- Turns with the lever of a quarter-turn latch and pulls a cabinet door shut against a rubber pad.
- Datum: the latch's axis.
- The latch ends in a 7 mm square shank, 3.8 mm long, with an M4 thread in its end for a screw and washer.
- The fixed keeper is a 4 mm plate lying level with the axis. Its flat rear edge, on which the cam bears, runs from 27 to 58 mm to the left of the axis, seen from the front of the door. With the door shut, this edge is flush with the shoulder at the shank's root, on which the cam sits.
- The cam swings 90° in a plane parallel to the door, from hanging down when open to level when closed.
- It must catch the keeper with the door up to 2.5 mm ajar, and then hold it with about 100 N from the pad.
- 200 a year; opened for service only.

The cam has to slide onto the keeper's edge while the door is still ajar, so its leading edge needs a slope. I cut a plate 56 x 25 x 4 mm from S235 on the laser and grind a ramp along one long edge: 10 mm wide at 15°, which drops 2.7 mm. Beyond the ramp lies a flat band, and the keeper rests on it once the latch is closed, so the pad can't turn the cam back.

The plate reaches 46 mm from the axis, which gives 19 mm of overlap on the keeper's flat.

A 7.2 mm square hole fits the shank. It is also the weak spot: 100 N at 27 mm bends the section at the hole's edge. Counting only the 7.8 mm of full-thickness metal there, the stress is about 112 MPa, half of yield.

Corners are rounded 6 mm. The part is tumbled and zinc plated.

The part in build123d (millimetres):

```python
"""Latch cam, drawn lying flat: with the latch closed, z points to the front of the door and y up. Its upper face (+z) bears on the keeper"""

import math
from build123d import *

LUG_T = 4
CAM, CAM_RAMP, RAMP_ANGLE = (-46, 10, -10, 15), 10, 15  # the ramp draws the door in from 2.7 mm ajar
RAMP_DROP = CAM_RAMP * math.tan(math.radians(RAMP_ANGLE))
NORMALS = {"+x": (1, 0, 0), "-x": (-1, 0, 0), "+y": (0, 1, 0), "-y": (0, -1, 0), "+z": (0, 0, 1), "-z": (0, 0, -1)}
PLANES = {"x": Plane.YZ, "y": Plane.XZ, "z": Plane.XY}
CUT = Mode.SUBTRACT


def outline(points):
    """A polygon; a third number rounds that corner."""
    with BuildSketch() as sketch:
        Polygon(*[p[:2] for p in points], align=None)
        for x, y, radius in (p for p in points if len(p) == 3):
            fillet(sketch.vertices().sort_by_distance((x, y, 0))[0], radius)
    return sketch.sketch


def rect(u0, u1, v0, v1, radius=None):
    return outline([(*p, radius) if radius else p for p in ((u0, v0), (u1, v0), (u1, v1), (u0, v1))])


def centred(width, height, radius=None, at=(0, 0)):
    return rect(at[0] - width / 2, at[0] + width / 2, at[1] - height / 2, at[1] + height / 2, radius)


def prism(sketch, axis, start, end, mode=Mode.ADD):
    """Extrudes a sketch along an axis, from start to end."""
    way = Vector(NORMALS["+" + axis])
    extrude(Pos(way * start) * (PLANES[axis] * sketch), end - start, dir=way, mode=mode)


with BuildPart() as cam:
    prism(rect(*CAM, 6), "z", 0, LUG_T)
    prism(centred(7.2, 7.2), "z", 0, LUG_T, CUT)
    prism(outline([(CAM[3] - CAM_RAMP, LUG_T), (CAM[3], LUG_T - RAMP_DROP), (CAM[3], LUG_T)]), "x", *CAM[:2], CUT)

result = cam.part
```
